We need the lid for the opening through which a technician reaches the navigation computer of a floor scrubbing robot. The opening is in the robot's flat top deck, 88 x 54 mm with 7 mm corners. A ledge lies 3 mm below the deck's surface and leaves a clear hole of 66 x 44 mm, centred. Flush in the ledge sit two disc magnets, 5 mm across, on the long centre line, 38 mm either side of the middle. The lid should lie level with the deck, open without tools and stay put while the robot drives. The deck is wiped with wet cloths, and somebody may lean a hand on the lid with 100 N. We build 500 a year.

The ledge is 3 mm down, so a 3 mm ABS sheet lies flush. I make the lid 86.8 x 52.8 mm, which leaves 0.6 mm all round for dirt and tolerance. A hand's 100 N over the 44 mm span gives 100 × 44 / 4 = 1,100 N mm. On a strip 44 mm wide that is 17 MPa, which ABS stands.

Two blind pockets in the underside, 5.1 mm wide and 1.5 mm deep, take glued disc magnets right above those in the ledge. The faces touch, and 1.5 mm of plastic keeps the top closed. A round notch in one short edge, 6.4 mm deep, is meant for a fingernail. Its radius is 7 mm, because 4 mm would leave only 4 mm between lid and deck, too tight for a fingertip. The ledge closes the notch below, so under a plain upright wall a nail would have nothing to hook under. A recess 1.5 mm deep, cut from below like the pockets, therefore reaches 2 mm past the notch's edge. That leaves a 1.5 mm lip to pull on, and the recess ends 2 mm short of the ledge's hole, so it stays closed below.

A router cuts outline, notch, recess and pockets from the same side of the sheet, so the lid needs no mould.

CAD program (CadQuery, mm):

```python
"""Service hatch."""

import cadquery as cq

SIDES = (1, -1)  # right, left
SHELL = 3  # thickness of the sheet
HATCHES = {"battery": (-113, 195, 27, 174, 72), "service": (-86, -168, -46, 88, 54)}  # x, y, angle, length, width
HATCH_GAP = 0.6
HATCH_MAGNET = 5
HATCH_MAGNET_IN = 6
HATCH_NOTCH, HATCH_LIP = 7, 2  # radius of the nail notch, and how far its lip is undercut


def holes(points, d, z0, z1):
    """Upright holes from z0 to z1, as a tool to cut with."""
    return cq.Workplane("XY", origin=(0, 0, z0)).pushPoints(points).circle(d / 2).extrude(z1 - z0)


HATCH_MAGNETS = {which: [(side * (size[3] / 2 - HATCH_MAGNET_IN), 0) for side in SIDES] for which, size in HATCHES.items()}
which = "service"

length, width = HATCHES[which][3:]
notch = [(length / 2, width / 4)]
lid = (
    cq.Workplane("XY")
    .box(length - 2 * HATCH_GAP, width - 2 * HATCH_GAP, SHELL, centered=(True, True, False))
    .edges("|Z")
    .fillet(7 - HATCH_GAP)
    .cut(holes(notch, 2 * HATCH_NOTCH, 0, SHELL))  # nail notch
    .cut(holes(HATCH_MAGNETS[which], HATCH_MAGNET + 0.1, 0, 1.5))
    .cut(holes(notch, 2 * (HATCH_NOTCH + HATCH_LIP), 0, 1.5))  # the nail hooks in here, under the lip
)

result = lid
```
